- Turning shutter that meters and stops seed in an aircraft's spreader.
- Datum: its axis of rotation. It lies on a flat plastic deck, round a fixed 22 mm boss with a 1.2 mm fillet at its foot.
- Deck windows: radius 45.5 to 67, each 41° wide, centred at −4°, −90° and −176°.
- A fixed rim above, at radius 68 to 70.4, stands 3.8 mm over the deck. Side wall at radius 81.5.
- Drive: pinion, module 1.25, 36 teeth, axis at radius 100 and 116° from x. Its servo turns up to 180° and gives 1 N m at peak.
- Seed from 0.5 to 5 mm lies on top and presses with about 65 N.
- It must run dry in dust and fertiliser, and open or close in under a second.
- 20,000 a year.

It slides under seed with no grease, so I choose acetal, which has low friction and hardly swells in the wet. Moulding gives the teeth and openings at once.

The plate has three openings that match the deck's. The windows stand 86° apart, so a turn of half that, 43°, puts solid plate over each 41° window with 2° to spare at both sides.

The pinion's place sets the teeth: 100 mm between axes and 36 teeth leave 124 for a full circle. Only 22 are moulded, enough for the stroke. The ratio of 3.4 turns 43° into 148° at the servo. It also raises 1 N m to about 3 N m. The plate rubs on the seed above and on the deck below, so the drag is near 2 × 65 N × 0.3 × 0.05 m = 2 N m, which leaves the servo about half as much again at its peak.

At 3.4 mm thick, the plate leaves less than 0.5 mm under the rim, so the smallest grain can't slip past. The 22.3 mm bore has a 1.2 mm chamfer underneath to clear the boss's fillet.

The model, in CadQuery:

```python
"""Gate."""

import math
import cadquery as cq

COVE = 1.2
MODULE = 1.25
GATE_TEETH = 124
SERVO_ANGLE = 116
GATE_R, GATE_T, GATE_TURN, WINDOWS, WINDOW_R, WINDOW_ANGLE = 73, 3.4, 43, (-4, -90, -176), (45.5, 67), 41  # wide open: 38 kg of granules a minute
BOSS_D = 22


def polar(radius, angle):
    return radius * math.cos(math.radians(angle)), radius * math.sin(math.radians(angle))


def tooth(count, k):
    """Both involute flanks of tooth k, from root to tip and back, with backlash."""
    pitch = MODULE * count / 2
    base = pitch * math.cos(math.radians(20))
    roll = lambda r: math.degrees(math.tan(a := math.acos(min(base / r, 1))) - a)
    half = lambda r: 90 / count - math.degrees(0.06 / pitch) + roll(pitch) - roll(r)
    radii = [pitch - 1.25 * MODULE, max(base, pitch - 0.8 * MODULE), pitch + 0.1 * MODULE, pitch + MODULE]
    return [polar(r, 360 * k / count - half(r)) for r in radii] + [polar(r, 360 * k / count + half(r)) for r in radii[::-1]]


first, last = [round(a * GATE_TEETH / 360) for a in (SERVO_ANGLE - GATE_TURN - 9, SERVO_ANGLE + 9)]
teeth = (
    cq.Workplane("XY")
    .polyline([(0, 0), *[p for k in range(first, last + 1) for p in tooth(GATE_TEETH, k)]])
    .close()
    .extrude(GATE_T)
)
gate = (
    cq.Workplane("XY")
    .circle(GATE_R)
    .extrude(GATE_T)
    .union(teeth)
    .faces("<Z")
    .workplane(origin=(0, 0, 0))
    .cskHole(BOSS_D + 0.3, BOSS_D + 0.3 + 2 * COVE, 90)
)

sector = (
    cq.Workplane("XZ")
    .center(0, GATE_T / 2)
    .moveTo(sum(WINDOW_R) / 2, 0)
    .rect(WINDOW_R[1] - WINDOW_R[0], GATE_T)
    .revolve(WINDOW_ANGLE, (0, 0, 0), (0, 1, 0))
)
for a in WINDOWS:
    gate = gate.cut(sector.rotate((0, 0, 0), (0, 0, 1), a - WINDOW_ANGLE / 2))

result = gate
```
